Copper wire is wound under tension round the nine teeth of a motor's stator. At each end of the steel stack something must keep the wire off the sharp, earthed edges and carry the end turns.

From the stack's axis: bore 96 mm, outside 155 mm, nine slots 40 degrees apart between parallel teeth 18 mm wide. Each slot reaches from radius 50.5 mm to a flat floor at 65.5 mm, with 2 mm corners, and opens to the bore through a 4 mm mouth. Paper liners in the slots stand 3 mm out of the stack and need backing. On one end face, steel pegs 3 mm across stand up 0.2 mm at radius 72 mm. The rotor turning in the bore is 95 mm across.

The windings are varnished and run up to class H temperatures. Two per motor, 6,000 a year.

Heat and varnish rule out most plastics that are cheap to mould, and the shape is flat, so I cut it from aramid board of class H with a steel-rule die.

The board is 3 mm thick, exactly as far as the slot papers stand out. Their ends are backed over their full height. The wire still bends over the paper's edge, but board stands flush behind it and takes the pull.

The nine slots repeat those of the stack, so the board covers every tooth on its full 18 mm width. The bore is 98 mm, 1 mm back from the stack's own bore, which keeps loose fibres away from the rotor.

The outside is 140 mm. That leaves a rim behind the slots, about 3.5 mm at its narrowest, to hold the ring together, and it ends 0.5 mm inside the pegs, so the same piece lies flat on either end.

The model, in build123d:

```python
"""End liner. It covers an end of the stack, backs the cuffs and carries the end turns."""

from math import cos, radians, tan
from build123d import *

STATOR_BORE = 96
SLOTS = 9
SLOT_ANGLE = 360 / SLOTS
TOOTH_W, SLOT_MOUTH = 18, 4
SLOT_TOP, SLOT_FLOOR, SLOT_R = 50.5, 65.5, 2
CUFF = 3
END_LINER_D, END_LINER_BORE = 140, 98  # as thick as the cuffs are long


def slot_half_width(r):
    return r * tan(radians(SLOT_ANGLE / 2)) - TOOTH_W / 2 / cos(radians(SLOT_ANGLE / 2))


def slot_body(top, inset):
    """The room between two parallel teeth, less an inset on its sides and floor."""
    floor = SLOT_FLOOR - inset
    near, far = (slot_half_width(r) - inset / cos(radians(SLOT_ANGLE / 2)) for r in (top, floor))
    with BuildSketch() as slot:
        Polygon((top, -near), (floor, -far), (floor, far), (top, near), align=None)
        fillet(slot.vertices().group_by(Axis.X)[-1], SLOT_R - inset)
    return slot.sketch


def slot_outline():
    with BuildSketch() as slot:
        add(slot_body(SLOT_TOP, 0))
        with Locations((STATOR_BORE / 2, 0)):
            Rectangle(2 * SLOT_MOUTH, SLOT_MOUTH)
    return slot.sketch


def slotted_ring(d, bore):
    with BuildSketch() as ring:
        Circle(d / 2)
        Circle(bore / 2, mode=Mode.SUBTRACT)
        with PolarLocations(0, SLOTS):
            add(slot_outline(), mode=Mode.SUBTRACT)
    return ring.sketch


with BuildPart() as liner:
    extrude(slotted_ring(END_LINER_D, END_LINER_BORE), amount=CUFF)

result = liner.part
```
